- Lies between two crossing square tubes, 38.1 mm wide each, that a pair of clamps squeezes together with about 15 kN.
- One tube is bare stainless; the other is powder-coated mild steel. They are slid past each other when the machine's height or wheelbase is reset, and the coating must survive.
- Datum: the crossing's centre. Four M8 clamp bolts pass at 37 mm along the rail and 38 mm along the post, each side. An 8 mm pin passes through the centre.
- The clamps' flanges cover 92 mm along the rail and 101.8 mm along the post. Each clamp's flanges stop 0.4 mm short of its tube's face, and the bolts must keep that room to draw up.
- Wet, with grit and fertiliser.
- 960 a year.

What the coating needs is a smooth, hard sheet that stays with the clamp while either tube slides. Plastic would creep under 15 kN and let the bolts go slack, so it is stainless sheet, 0.91 mm thick. It lies between the flanges as well as between the tubes, so the bolts keep their 0.8 mm to draw up.

The sheet is 92 by 101.8 mm, the same as the clamps' footprint. The four bolts hold it in place through 9 mm holes, and a fifth lets the pin through. Nothing else is needed to keep it from wandering.

It is laser-cut flat, with 2 mm corner radii. Its thickness counts in the distance between rail and post, so every crossing has to have one.

CAD program (build123d, mm):

```python
"""Clamp shim."""

from build123d import *

RAIL_Z = 1160
GAUGE_20 = 0.91
TUBE = 38.1  # 1.5 inch tube
CLEAR = {3: 3.4, 4: 4.5, 5: 5.5, 6: 6.6, 8: 9}


def grid(x, y):
    return [(a * x, b * y) for a in (-1, 1) for b in (-1, 1)]


CAGE_H = 510
CAGE_Z = 739
SET_HOLE = 9
CLAMP_L = 92
CLAMP_H = 2 * (CAGE_Z + CAGE_H - TUBE - RAIL_Z)
CLAMP_BOLTS = (37, 38)
SHIM_T = GAUGE_20

with BuildPart() as shim:
    with BuildSketch():
        RectangleRounded(CLAMP_L, CLAMP_H, 2)
    extrude(amount=SHIM_T)
    with Locations(grid(*CLAMP_BOLTS)):
        Hole(CLEAR[8] / 2)
    Hole(SET_HOLE / 2)

result = shim.part
```
